A fibre lining lies in a steel tray, and this part closes the tray's end so that the boards cannot creep out. Measured from the axis of the hot tube that passes through, the tray is 380 mm wide inside and free from 5 to 210 mm deep, and it runs 17 mm past the lining. Its side walls have 4.5 mm holes for 4.2 mm tapping screws, 10 mm beyond the lining, at depths of 40 and 170 mm. The lining's half-round passage is 153 mm in diameter and glows inside. Outside, a light fibre sleeve is held on two M4 studs, 45 mm either side of centre and 90 mm deep. The metal runs at about 200 °C; 160 pieces a year.

The plate needs side flanges to take the screws, so it is a shallow channel of 1 mm 304. The web lies against the lining, and two 17 mm flanges point outward and end level with the tray. It is 379 mm wide and 203 mm high, which leaves 1 mm at the tray's back and at its lips, and 0.5 mm at each side. The tray and the channel can each be folded 0.5 mm out, so a channel of the full 380 mm could be 1 mm too wide to go in; at 379 mm it still enters. The screws then draw the walls and flanges together. Each flange has two 3.2 mm pilot holes, in which the tapping screws cut their own thread.

The half-round cut-out is 166 mm in diameter. Its edge stands 6.5 mm back from the fibre's passage, so the lining shades the steel from the tube.

The web stays plain where the sleeve's studs go. They are welded on, which needs no holes, and 15 mm of metal remains between each stud and the cut-out. Laser cutting and two folds make the whole part.

The part in build123d (millimetres):

```python
"""Tray end. The lining bears on x = 0; the folds point away from it."""

from build123d import *

ABOVE = (0, 0, 1)
LINER = 1
PILOT = 3.2  # for 4.2 tapping screws
SPLIT_GAP = 8
RIM_Z = SPLIT_GAP / 2  # outer face of the tray's lips, from the tube's axis
ZONE_L, BOARD, THROAT_T, BLANKET_T = 300, 48, 44, 8  # boards and blanket
ZONE_PITCH = ZONE_L + THROAT_T + 2 * BLANKET_T
LINING_L = 3 * ZONE_PITCH + 5 * THROAT_T
HEATER_W = 283
HEATER_H = 162
HEATER_PLAY = 0.5
LINING_W, LINING_H = HEATER_W + 2 * (HEATER_PLAY + BOARD), HEATER_H + BOARD
STEP = RIM_Z + LINER  # inner face of the tray's lips, from the tube's axis
TRAY_L = 1334
TRAY_SCREW_X, TRAY_SCREW_Z = LINING_L / 2 + 10, (-40, -170)
TRAY_THROAT = 166
END_PLAY = 0.5  # at each side, for folding errors in the tray and the channel


def bent(corners, t):
    """The section of a folded sheet: one face runs through the corners, and the metal lies to its left."""
    points = [Vector(*c) for c in corners]
    ways = [(b - a).normalized() for a, b in zip(points, points[1:])]
    normals = [Vector(-w.Y, w.X) for w in (ways[0], *ways, ways[-1])]
    backs = [p + (m + n) * (t / (1 + m.dot(n))) for p, m, n in zip(points, normals, normals[1:])]
    with BuildSketch() as section:
        Polygon(*points, *backs[::-1], align=None)
        for face, back, a, b in zip(points[1:], backs[1:], ways, ways[1:]):
            outer, inner = (face, back) if a.cross(b).Z > 0 else (back, face)
            fillet(section.vertices().sort_by_distance(inner)[0], t)
            fillet(section.vertices().sort_by_distance(outer)[0], 2 * t)
    return section.sketch


def drill(spots, d, depth, plane=Plane.XY):
    """Round holes at spots of a plane, reaching depth to both sides of it."""
    with Locations(*[plane.location * Pos(*spot) for spot in spots]):
        Cylinder(d / 2, 2 * depth, mode=Mode.SUBTRACT)


flange = (TRAY_L - LINING_L) / 2
y = LINING_W / 2 - END_PLAY
with BuildPart() as end:
    section = bent([(flange, y), (0, y), (0, -y), (flange, -y)], LINER)
    extrude(Plane.XY.offset(LINER - LINING_H) * section, LINING_H - STEP - 2 * LINER, dir=ABOVE)
    drill([(0, 0)], TRAY_THROAT, LINER, Plane.YZ)
    drill([(TRAY_SCREW_X - LINING_L / 2, z) for z in TRAY_SCREW_Z], PILOT, LINING_W, Plane.XZ)

result = end.part
```
